Inside a robot's frame, a steering gearmotor has to be held level between the floor and a plate above it, 50 a year, in a dry but shaken place. From the motor's shaft, the floor is 47 mm below and the upper plate 44 above, each with two 5.5 mm holes at 17 mm to either side, 6 mm ahead of the motor's face; the motor's 62 mm face has a 40 mm pilot, 4 mm long, and four M5 threads on a 52 mm circle, at 45°. It weighs 2.3 kg and reacts with 60 N m at peak, a cable drum of 84 mm turns from 16 mm ahead of the motor's face, and walls stand 56 mm to each side. The upper plate isn't fixed to the frame: it stands on this part and on a second pillar beyond the drum, and the housings of the drum's cables press down on it.

The motor's shaft must stand square to this plate, and the plate is also a pillar between floor and top. I mill it from 6061-T6 plate: 68 wide, 91 high and 12 thick. Bent sheet would need separate feet and would hold the shaft less squarely.

The 40 mm bore takes the motor's pilot. Its four screws share 60 / 0.026 = 2.3 kN at peak, about 580 N each. Their heads are sunk 5.5 mm, because the drum starts only 4 mm from the plate.

Both ends are tapped with two M5 threads, 10 mm deep, at mid thickness. The 12 mm leaves 3.5 mm of metal on each side of a thread. The cables pull the drum up at one side, and their housings press the upper plate down as hard at the same side. So the motor's torque comes back through the upper plate; the second pillar may take a share, but at worst all of it goes through this plate's upper end. Its two screws stand 34 mm apart and get up to 60 / 0.034 = 1.8 kN each. Tightened to about 4 kN, an M5 holds that.

The model, in build123d:

```python
"""Motor plate. z runs along the shaft from the motor's face towards the drum, and y is up."""

import math
from build123d import *

X, Y, Z = Vector(1, 0, 0), Vector(0, 1, 0), Vector(0, 0, 1)
CUT = Mode.SUBTRACT
BOTH = (1, -1)
PITCH = {3: 0.5, 4: 0.7, 5: 0.8, 6: 1, 8: 1.25, 10: 1.5}
CLEAR = {3: 3.4, 4: 4.5, 5: 5.5, 6: 6.6, 8: 9}
PULLEY_R = 42
BELLY_Z = 128
FRAME_T = 4
TUB_FLOOR = BELLY_Z + FRAME_T
MOTOR_PLATE_Y, MOTOR_PLATE_W, MOTOR_PLATE_TOP, MOTOR_BOLT_R, MOTOR_FOOT_X = (63, 75), 68, PULLEY_R + 2, 26, 17
MOTOR_PLATE_T, MOTOR_PILOT, MOTOR_Z = MOTOR_PLATE_Y[1] - MOTOR_PLATE_Y[0], 40, TUB_FLOOR + PULLEY_R + 5


def at(point, way=Z):
    """A place whose z points along way: out of the work, for a hole or a screw."""
    return Plane(origin=point, z_dir=way).location


def ring(radius, count, z, first=0):
    return [Rot(0, 0, first + 360 * k / count) * Pos(radius, 0, z) for k in range(count)]


MOTOR_BOLTS = ring(MOTOR_BOLT_R, 4, MOTOR_PLATE_T, 45)


def chamfered(points):
    """The corners of a closed outline, each chamfer as its two ends."""
    out = []
    for k, p in enumerate(points):
        if len(p) == 2:
            out.append(p)
            continue
        for q in (points[k - 1], points[(k + 1) % len(points)]):
            share = p[2] / math.dist(p[:2], q[:2])
            out.append((p[0] + (q[0] - p[0]) * share, p[1] + (q[1] - p[1]) * share))
    return out


def outline(points):
    """A face through (x, y) or (x, y, corner radius)."""
    clockwise = sum(a[0] * b[1] - b[0] * a[1] for a, b in zip(points, points[1:] + points[:1])) < 0
    with BuildSketch() as sketch:
        Polygon(*[p[:2] for p in points[::-1 if clockwise else 1]], align=None)
        for x, y, radius in (p for p in points if len(p) == 3):
            fillet(sketch.vertices().sort_by_distance((x, y, 0))[0], radius)
    return sketch.sketch


def oblong(length, width, radius=0):
    with BuildSketch() as sketch:
        if radius == width / 2:
            SlotOverall(length, width)
        elif radius:
            RectangleRounded(length, width, radius)
        else:
            Rectangle(length, width)
    return sketch.sketch


def prism(sketch, span, axis="z", mode=Mode.ADD):
    """Extrudes a sketch over a span of that axis; along x it is drawn in (y, z), along y in (x, z)."""
    plane, way = {"x": (Plane.YZ, X), "y": (Plane.XZ, Y), "z": (Plane.XY, Z)}[axis]
    extrude(Pos(way * min(span)) * (plane * sketch), amount=abs(span[1] - span[0]), dir=way, mode=mode)


def block(xs, ys, zs, mode=Mode.ADD, radius=0):
    prism(Pos(sum(xs) / 2, sum(ys) / 2) * oblong(abs(xs[1] - xs[0]), abs(ys[1] - ys[0]), radius), zs, mode=mode)


def span(width, middle=0):
    return middle - width / 2, middle + width / 2


def turned(outside, inside=None, places=(Location(),), mode=Mode.ADD):
    inside = inside or [(0, outside[0][1]), (0, outside[-1][1])]
    solid = revolve(Plane.XZ * outline(chamfered(outside + inside[::-1])), Axis.Z, mode=Mode.PRIVATE)
    add([place * solid for place in places], mode=mode)


def tube(radii, zs, places=(Location(),), mode=Mode.ADD):
    turned([(radii[1], z) for z in zs], [(radii[0], z) for z in zs], places, mode)


def drill(d, places, depth, above=0):
    tube((0, d / 2), (-depth, above), places, CUT)


def tap(d, places, depth):
    """A blind thread, and the tap drill's run-on under it."""
    drill(d, places, depth)
    drill(round(d - PITCH[d], 1), places, depth + 2 * PITCH[d])


def drive_plate(width, thickness):
    """Stands between the floor and the upper plate."""
    ends = TUB_FLOOR - MOTOR_Z, MOTOR_PLATE_TOP
    block(span(width), ends, (0, thickness), radius=2)
    tap(5, [at((s * MOTOR_FOOT_X, y, thickness / 2), Y * -way) for y, way in zip(ends, BOTH) for s in BOTH], 10)


with BuildPart() as plate:
    drive_plate(MOTOR_PLATE_W, MOTOR_PLATE_T)
    drill(MOTOR_PILOT, [Pos(0, 0, MOTOR_PLATE_T)], MOTOR_PLATE_T)
    drill(CLEAR[5], MOTOR_BOLTS, MOTOR_PLATE_T)
    drill(9.5, MOTOR_BOLTS, 5.5)

result = plate.part
```
